- Trim around a key lock and a thumb slide on the sloping end of a server bezel.
- Datum: the zinc face itself; x along it from the bezel's left end, y from its bottom edge. Free area: x = 3 to 37, y = 5 to 34, less the upper right corner, which a bevel cuts off from (20, 34) to (37, 28). The frame gives a pocket 1.6 mm deep.
- Lock at x = 25, y = 17.3: 12 mm barrel, 15.5 mm head. The head clamps on two zinc pads that rise to 0.4 mm below the face, 7 mm wide, above and below the barrel.
- Thumb pad, 4.4 mm wide, at x = 9.7 on the face; it sweeps y = 9.75 to 27.25. It passes through 12.4° off square to the face, leaning toward the lock as it comes out, and the frame must stop it, not the trim.
- UL 94 V-0 preferred. No visible fasteners or marks from making.
- 100,000 a year.

This is a cosmetic piece with several openings, so I mould it in V-0 PC-ABS and bond it into the pocket.

It fills the 1.6 mm pocket and stands 1.2 mm proud. The outline is a D: round about the lock at 11.7 mm radius, square at the thumb slide.

A recess 17 mm across and 1.6 mm deep takes the lock's head and leaves a 1.2 mm floor, which the head traps. Two openings let the zinc pads through, so that the nut can clamp metal and not loosen as plastic creeps. As drawn it can't be relied on to do so: the floor is level with the pads, and 0.1 mm of glue under it lifts it that far above them, so the head bears on plastic. Before the part is made, the recess must go 0.2 mm deeper, to 1.8 mm, which leaves a 1 mm floor.

The slot is 5.3 × 18.6 mm at the front. It leaves about 0.5 mm beyond each end of the pad's sweep, so the pad never stops on the trim. Its walls open 12.4° toward the back, to clear a pad that passes through aslant.

Below the surface the edge tapers in by 15°. A 6 mm notch under the lower edge hides the gate's stub.

The model, in FreeCAD:

```python
"""Lock surround."""

from math import atan2, cos, degrees, radians, sin, tan

import FreeCAD as App
import Part
from FreeCAD import Vector

END_Z, CROWN = 19, 33.5  # heights of the bezel's face, at its ends and in its middle: here they only give the slope
KNEE_X = 66
CORE_DRAFT = 1.5
LOCK_X, LOCK_Y = 25, 17.3
SURROUND_R, SURROUND_LEFT, SURROUND_TOP, SURROUND_SLANT, SURROUND_CORNER = 11.7, 3.4, 33.5, 18, 2.5
PROUD, RECESS_D, RECESS, SLOT_W, SLOT_L = 1.2, 17, 1.6, 5.3, 18.6
POCKET, SUNK, FLARE, PILLOW_W = 1.6, 0.6, 15, 7  # the seats of surround and lock
STUB_X, STUB_W, STUB_ROOM = 13, 6, 0.8  # a notch under the surround's edge hides the stub of its gate
HEAD_D = 15.5
BARREL_D = 12
SLIDER_X = 9.5  # along the bezel's length, not along the sloping face
SLIDER_Y = 16
LIFT = 5
PLAY = 0.2
SLOPE = degrees(atan2(CROWN - END_Z, KNEE_X))
UP = Vector(0, 0, 1)


def lean(height, angle):
    return height * tan(radians(angle))


def tapered_box(center, width, depth, height, taper):
    """A box that stands on the center of its base and narrows upward."""
    x, y, inset = width / 2, depth / 2, lean(height, taper)
    box = Part.makeWedge(
        -x, 0, -y, inset - y, inset - x, x, height, y, y - inset, x - inset
    )
    box.rotate(Vector(0, 0, 0), Vector(1, 0, 0), 90)
    box.translate(center)
    return box


def tapered_outline(corners, z, height, taper):
    """A solid on round corners (x, y, radius, first angle, last angle), counterclockwise, that narrows along its height."""

    def arcs(inset, level):
        return [
            Part.makeCircle(r - inset, Vector(x, y, level), UP, first, last)
            for x, y, r, first, last in corners
        ]

    def ends(arc):
        return arc.valueAt(arc.FirstParameter), arc.valueAt(arc.LastParameter)

    upper = arcs(0, z)
    lower = arcs(lean(abs(height), taper), z + height)
    if height > 0:
        upper, lower = lower, upper
    faces = []
    for rim in (upper, lower):
        edges = []
        for i, arc in enumerate(rim):
            edges += [Part.makeLine(ends(rim[i - 1])[1], ends(arc)[0]), arc]
        faces.append(Part.Face(Part.Wire(edges)))
    for i, (x, y, r, first, last) in enumerate(corners):
        a, b = ends(upper[i - 1])[1], ends(upper[i])[0]
        c, d = ends(lower[i])[0], ends(lower[i - 1])[1]
        faces.append(Part.Face(Part.makePolygon([a, b, c, d, a])))
        faces.append(Part.makeLine(b, c).revolve(Vector(x, y, z), UP, last - first))
    return Part.makeSolid(Part.makeShell(faces))


def surround_outline():
    slant = radians(SURROUND_SLANT)
    top = (LOCK_X + SURROUND_R * sin(slant), LOCK_Y + SURROUND_R * cos(slant))
    kink = (top[0] - (SURROUND_TOP - top[1]) / tan(slant), SURROUND_TOP)
    low = LOCK_Y - SURROUND_R
    r = SURROUND_CORNER
    return [
        (LOCK_X, LOCK_Y, SURROUND_R, -90, 90 - SURROUND_SLANT),
        (kink[0] - r * tan(slant / 2), SURROUND_TOP - r, r, 90 - SURROUND_SLANT, 90),
        (SURROUND_LEFT + r, SURROUND_TOP - r, r, 90, 180),
        (SURROUND_LEFT + r, low + r, r, 180, 270),
    ]


def pillows(grow=0):
    """The frame rises through the surround beside the lock's flats, so that the nut clamps metal"""
    height = POCKET + PROUD - RECESS
    wider = grow + lean(height, FLARE)  # at the back
    back = Vector(LOCK_X, LOCK_Y, -POCKET)
    flats = tapered_box(back, PILLOW_W + 2 * wider, 2 * HEAD_D, height, FLARE)
    radius = HEAD_D / 2 - PLAY + wider
    return Part.makeCone(radius, radius - lean(height, FLARE), height, back).common(flats)


def surround_slot():
    """The slider's slot, which widens toward the back."""
    x = SLIDER_X / cos(radians(SLOPE)) + lean(PROUD, SLOPE)
    y = SLIDER_Y + LIFT / 2
    r = 0.8
    dx, dy = SLOT_W / 2 - r, SLOT_L / 2 - r
    corners = [
        (x + dx, y + dy, r, 0, 90),
        (x - dx, y + dy, r, 90, 180),
        (x - dx, y - dy, r, 180, 270),
        (x + dx, y - dy, r, 270, 360),
    ]
    return tapered_outline(corners, PROUD, -PROUD - POCKET, -SLOPE)


outline = surround_outline()
surround = tapered_outline(outline, -SUNK, SUNK + PROUD, 3)
surround = surround.makeFillet(
    0.8, [edge for edge in surround.Edges if edge.BoundBox.ZMin > PROUD - 0.01]
)
seat = tapered_outline(outline, -SUNK, SUNK - POCKET, FLARE)

draft = lean(POCKET, CORE_DRAFT)
stub = tapered_box(
    Vector(STUB_X, LOCK_Y - SURROUND_R, -SUNK - POCKET),
    STUB_W + 2 * draft,
    2 * STUB_ROOM + 2 * draft,
    POCKET,
    CORE_DRAFT,
)
recess = Part.makeCone(
    RECESS_D / 2 - 0.3, RECESS_D / 2, RECESS, Vector(LOCK_X, LOCK_Y, PROUD - RECESS)
)
barrel = Part.makeCylinder(
    BARREL_D / 2 + PLAY, POCKET + PROUD, Vector(LOCK_X, LOCK_Y, -POCKET)
)

result = (
    surround.fuse(seat)
    .cut(stub)
    .cut(recess)
    .cut(barrel)
    .cut(surround_slot())
    .cut(pillows(PLAY))
    .removeSplitter()
)
Part.show(result)
```
